The user sets a laboratory oven's temperature against this faceplate. It lies on a steel control strip 59.5 mm high and 262 mm wide. Take the plate's centre as datum, x to the right.

A switch at x -14 and a lamp at x 14 pass through into 18 x 30 mm openings in the strip. Their bodies are 17.7 x 29.7 and their frames 22 x 34. Spring barbs, 31.1 mm across in height, must catch behind the strip, not in the plate. Plate and strip together must be 2.2 mm thick, and the strip is 1.2.

At x 68 a 6 mm spindle carries a 37 mm knob, 3 mm clear of the plate. It turns 270 degrees, from 50 C at lower left over the top to 220 C at lower right, and needs a scale. Two M4 screws, 14 mm above and below the spindle, hold the thermostat. Two M3 screws at x -87 and -55, height -13, hold a terminal block.

The plate is handled daily and wiped with alcohol. Make 600 a year.

A scale that is wiped with alcohol should not depend on ink, so I engrave it. Eighteen ticks, 15.9 degrees apart, cover the knob's 270 degrees, one for each 10 C. Each is 4 mm long, 0.6 mm wide and 0.3 mm deep. They start 20.5 mm from the spindle's centre, 2 mm outside the knob, so they stay readable from the front. Figures 3 mm high stand outside the ticks for 50, 100, 150 and 220 C, in straight strokes 0.4 mm wide and as deep as the ticks. The 150 comes nearest to the plate's edge, 0.8 mm below it. With only eleven ticks they would fall 17 C apart, and without figures the user could not set a temperature by them.

The plate is 1 mm aluminium 5052-H32, laser cut flat. That thickness completes the 2.2 mm which the switch and lamp grip.

It measures 194 x 54 mm with 4 mm corners, within the strip's face. The switch and lamp windows are 18 x 31.6 mm. That is taller than the strip's openings, so the 31.1 mm barbs pass freely and catch only behind the steel. The frames cover these windows. The thermostat's screws also clamp the plate and disappear under the knob, and the terminal block's two screws hold the other end.

The part in OpenSCAD (millimetres):

```openscad
// Control plate.

$fn = 96;

plate_w = 194;
plate_h = 54;
plate_t = 1;
switch_x = -14;
lamp_x = 14;
knob_x = 68;
cutout = [18, 30];
block_x = -71;
block_z = -13;
block_screws = [-16, 16];
ticks = 18;  // one for each 10 C, from 50 to 220
tick_r = 22.5;
tick_l = 4;
tick_w = 0.6;
scale_start = 225;
scale_sweep = 270;
thermostat_screws = [-14, 14];
corner_r = 4;
tick_depth = 0.3;
figure_w = 1.8;
figure_h = 3;
figure_line = 0.4;
figure_pitch = 2.4;
// Digits, the tick they belong to, and their middle's distance from the spindle.
figures = [[[5, 0], 0, 28], [[1, 0, 0], 5, 29], [[1, 5, 0], 10, 27], [[2, 2, 0], 17, 28]];
eps = 0.01;

module control_holes(barbs = 0) {
    for (x = [switch_x, lamp_x])
        translate([x, 0])
            square([cutout[0], cutout[1] + 2 * barbs], center = true);
    translate([knob_x, 0])
        circle(r = 5);
    for (y = thermostat_screws)
        translate([knob_x, y])
            circle(r = 2.25);
    for (x = block_screws)
        translate([block_x + x, block_z])
            circle(r = 1.7);
}

module scale_ticks() {
    for (i = [0 : ticks - 1])
        rotate(scale_start - i * scale_sweep / (ticks - 1))
            translate([tick_r, 0])
                square([tick_l, tick_w], center = true);
}

// A 0, 1, 2 or 5 in straight strokes, which need no font.
module digit(n) {
    x = figure_w - figure_line;
    y = (figure_h - figure_line) / 2;
    bars = n == 1 ? [] : n == 0 ? [0, 2 * y] : [0, y, 2 * y];
    posts = n == 0 ? [[0, 0], [x, 0], [0, y], [x, y]]
          : n == 1 ? [[x / 2, 0], [x / 2, y]]
          : n == 2 ? [[0, 0], [x, y]]
          : [[x, 0], [0, y]];
    for (b = bars)
        translate([0, b])
            square([figure_w, figure_line]);
    for (p = posts)
        translate(p)
            square([figure_line, y + figure_line]);
}

module scale_figures() {
    for (f = figures) {
        angle = scale_start - f[1] * scale_sweep / (ticks - 1);
        width = (len(f[0]) - 1) * figure_pitch + figure_w;
        translate([f[2] * cos(angle) - width / 2, f[2] * sin(angle) - figure_h / 2])
            for (i = [0 : len(f[0]) - 1])
                translate([i * figure_pitch, 0])
                    digit(f[0][i]);
    }
}

difference() {
    linear_extrude(plate_t)
        difference() {
            offset(r = corner_r)
                square([plate_w - 2 * corner_r, plate_h - 2 * corner_r], center = true);
            control_holes(barbs = 0.8);
        }
    translate([knob_x, 0, plate_t - tick_depth])
        linear_extrude(tick_depth + eps) {
            scale_ticks();
            scale_figures();
        }
}
```
